Where a robot's wide middle frame meets its narrow tail, one cross member must join the two. Take the centre line and the frame's underside as datum. Side rails of 35 × 35 × 3 angle end on its front face, heels at ±188 mm, between heights 0 and 197. Tail rails of the same angle start on its rear face, heels at ±101 mm, between heights 0 and 200. When the wheels hit a rut at 2 g, each lower tail rail pushes or pulls lengthwise with about 550 N; a deck across the top takes the upper rails' share. Cables cross within ±64 mm, just above a battery whose top is at 174. Two tail panels are held by M6 screws at ±161 mm, heights 26 and 174. Twenty are needed a year, and low weight is welcome.

The load enters 87 mm inboard of where it leaves, so the plate bends out of its own plane. That sets the thickness.

Below the windows a strip 41 mm high runs from side to side. It takes 550 × 87 = 48 N m, or 48,000 / (41 × 6² / 6) = 195 MPa in 6 mm S235, under the 235 MPa yield. At 5 mm it would be 280 MPa.

S235 is laser-cut flat and welds directly to the rails. Six millimetres also gives an M6 thread one diameter of length, so the four panel holes are tapped and need no nuts.

Three windows, 116 mm high, take out about 1.6 kg and leave material behind every rail's upright flange. A notch 132 mm wide in the top edge, down to height 176, passes the cables just above the battery. It narrows the upper strip to 19 mm, which is acceptable only because the deck carries the load there.

CAD program (CadQuery, mm):

```python
"""Rear bulkhead, drawn flat: x from the centre line, y up from the ground, with the frame's underside at y = 249. Its rear face lies at z = 0."""

import cadquery as cq

FRAME_Z0, FRAME_Z1, SHOULDER_Z = 249, 449, 446
MID_X, SPINE_X = 188, 101
GAUGE = 26
BULKHEAD_T = 6
ROWS = (FRAME_Z0 + GAUGE, FRAME_Z1 - GAUGE)
WING_HOLE_X = 161
WINDOW_Z, NOTCH_X, NOTCH_Z = (290, 406), 66, 425  # the windows' lower and upper edges, which save weight; half width and floor of the notch for the cables
SIDES = (-1, 1)


def grid(xs, ys):
    return [(x, y) for x in xs for y in ys]


def both(v):
    return -v, v


def mirrored(half):
    """An outline that is symmetric about its y axis, from its right half."""
    return [*half, *((-x, y) for x, y in reversed(half) if x)]


def window(xs, ys, r, t):
    return (
        cq.Workplane("XY")
        .center(sum(xs) / 2, sum(ys) / 2)
        .rect(abs(xs[1] - xs[0]), abs(ys[1] - ys[0]))
        .extrude(t)
        .edges("|Z")
        .fillet(r)
    )


def bulkhead(t, hole):
    plate = (
        cq.Workplane("XY")
        .polyline(mirrored([(MID_X, FRAME_Z0), (MID_X, SHOULDER_Z), (NOTCH_X, SHOULDER_Z), (NOTCH_X, NOTCH_Z)]))
        .close()
        .extrude(t)
        .cut(window(both(SPINE_X - 11), WINDOW_Z, 8, t))
    )
    for side in SIDES:
        plate = plate.cut(window((side * (SPINE_X + 12), side * (MID_X - 18)), WINDOW_Z, 8, t))
    return (
        plate.faces(">Z")
        .workplane(origin=(0, 0, 0))
        .pushPoints(grid(both(WING_HOLE_X), ROWS))
        .hole(hole)
    )


result = bulkhead(BULKHEAD_T, 6)
```
